A service opening in a robot's forearm, 56 mm across, needs a lid that also carries the plug plate behind it. From the opening's centre, the forearm has four M3 threads on a 66 mm circle at 45°, in a flat face about 86 mm across. The plug plate hangs 40 mm inside on two M3 pillars at (−7, ±20). Its five couplers are pushed together by hand while the lid is eased out. A rubber gasket and sealing washers keep splash out and insulate the lid, so it needs its own connection for a 1.5 mm² earth wire on an M5 ring terminal. 150 a year.

The only load is a hand pushing plugs, so a flat disc of 2 mm 5052 is enough. It is laser cut without tooling and anodised.

At 76 mm across it covers the opening by 10 mm all round. That gives the gasket a full band with the four screws in its middle, and leaves 3.3 mm of metal outside each hole.

The two pillar holes lie inside the opening, so each is sealed by a washer under its screw's head.

For the earth wire, a 5 mm hole at (−18, −8) takes a clinched M5 stud. It stands beside the pillars and inside the gasket's band, so the wire stays dry. The land round it is masked during anodising, as the coating would insulate it.

The model, in FreeCAD:

```python
"""Forearm lid."""

import math
import FreeCAD as App
import Part
from FreeCAD import Vector

CLEAR = {3: 3.4, 4: 4.5, 5: 5.5, 6: 6.6, 10: 11}  # ISO 273 medium


def polar(radius, *angles, at=(0, 0)):
    return [(at[0] + radius * math.cos(math.radians(a)), at[1] + radius * math.sin(math.radians(a))) for a in angles]


def bolt_circle(pcd, count, start=0, at=(0, 0)):
    return polar(pcd / 2, *(start + 360 * k / count for k in range(count)), at=at)


def grid(xs, ys):
    return [(x, y) for x in xs for y in ys]


STUD_AT = {"Connector panel": (-20, 7), "Forearm lid": (-18, -8), "Outlet plate": (-8, -19)}
STUD = 5
LID_D = 76
LID_THICK = 2
LID_BOLTS = (66, 4, 45)
LID_PILLARS = grid((-7,), (-20, 20))

name = "Forearm lid"
pillars = LID_PILLARS

lid = Part.makeCylinder(LID_D / 2, LID_THICK)
holes = [Part.makeCylinder(CLEAR[3] / 2, LID_THICK, Vector(x, y, 0)) for x, y in bolt_circle(*LID_BOLTS) + pillars]
holes.append(Part.makeCylinder(STUD / 2, LID_THICK, Vector(*STUD_AT[name], 0)))
lid = lid.cut(holes)

result = lid
Part.show(result)
```
